Two joints of a robot need a pointer that shows their zero position against an engraved scale. One piece should serve both places.

- First joint: glued to a steel cylinder of Ø250. The tip must stand 5 mm past the cylinder's edge.
- Second joint: glued to a steel cylinder of Ø200, only 25 mm wide. The tip must stand 25 mm past its edge.
- So no more than 50 mm of length has room behind the tip.
- The scales have ticks 1.8 mm apart.
- No load but a careless finger or a cleaning rag; oil and dust are about.
- 1,200 a year, two per robot.

The second joint sets the length: 25 mm of overhang plus most of the 25 mm wide seat. At 46 mm overall, 21 mm is glued there and 41 mm on the first joint.

The strip is 8 mm wide and stays flat. On Ø200 its edges stand off by only 4² / (2 × 100) = 0.08 mm, which the glue fills, so it needs no rolling and fits both cylinders. The last 8 mm taper to a sharp point, which reads well between ticks 1.8 mm apart.

It is cut by laser from 304 sheet, 0.91 mm thick, then tumbled, so that no burr cuts a finger or catches a rag. Stainless steel needs no paint that would blunt the tip, and it stands up to oil and rags.

The part in build123d (millimetres):

```python
"""Zero pointer."""

import math
from build123d import *

ZERO_PLATE_T = 0.91
POINTER = (46, 8)


def tangents(discs, inset=0):
    """Each disc (x, y, r) of an anticlockwise outline, with the angles at which the outline meets and leaves it; r < 0 is a hollow."""
    discs = [(x, y, r - inset) for x, y, r in discs]
    normals = []
    for (x0, y0, r0), (x1, y1, r1) in zip(discs, discs[1:] + discs[:1]):
        normals.append(math.atan2(y1 - y0, x1 - x0) - math.acos((r0 - r1) / math.hypot(x1 - x0, y1 - y0)))
    return [(x, y, r, normals[k - 1], normals[k]) for k, (x, y, r) in enumerate(discs)]


def outline(discs, inset=0):
    """The face that a band drawn round the discs encloses."""
    if len(discs) == 1:
        x, y, r = discs[0]
        return Face(Wire.make_circle(r - inset, Plane.XY.shift_origin((x, y, 0))))
    arcs = []
    for x, y, r, a, b in tangents(discs, inset):
        turn = (b - a) % math.tau if r >= 0 else -((a - b) % math.tau)
        arcs.append([(x + r * math.cos(t), y + r * math.sin(t)) for t in (a, a + turn / 2, b)])
    edges = []
    for arc, following in zip(arcs, arcs[1:] + arcs[:1]):
        if math.dist(arc[0], arc[2]) > 1e-6:
            edges.append(Edge.make_three_point_arc(*arc))
        edges.append(Edge.make_line(arc[2], following[0]))
    return Face(Wire(edges))


POINTER_FLAT = ([(0, 0, 0), *[(x, side * POINTER[1] / 2, 0) for x, side in ((-POINTER[1], 1), (-POINTER[0], 1), (-POINTER[0], -1), (-POINTER[1], -1))]], [])

with BuildPart() as pointer:
    extrude(outline(POINTER_FLAT[0]), ZERO_PLATE_T, dir=(0, 0, 1))

result = pointer.part
```
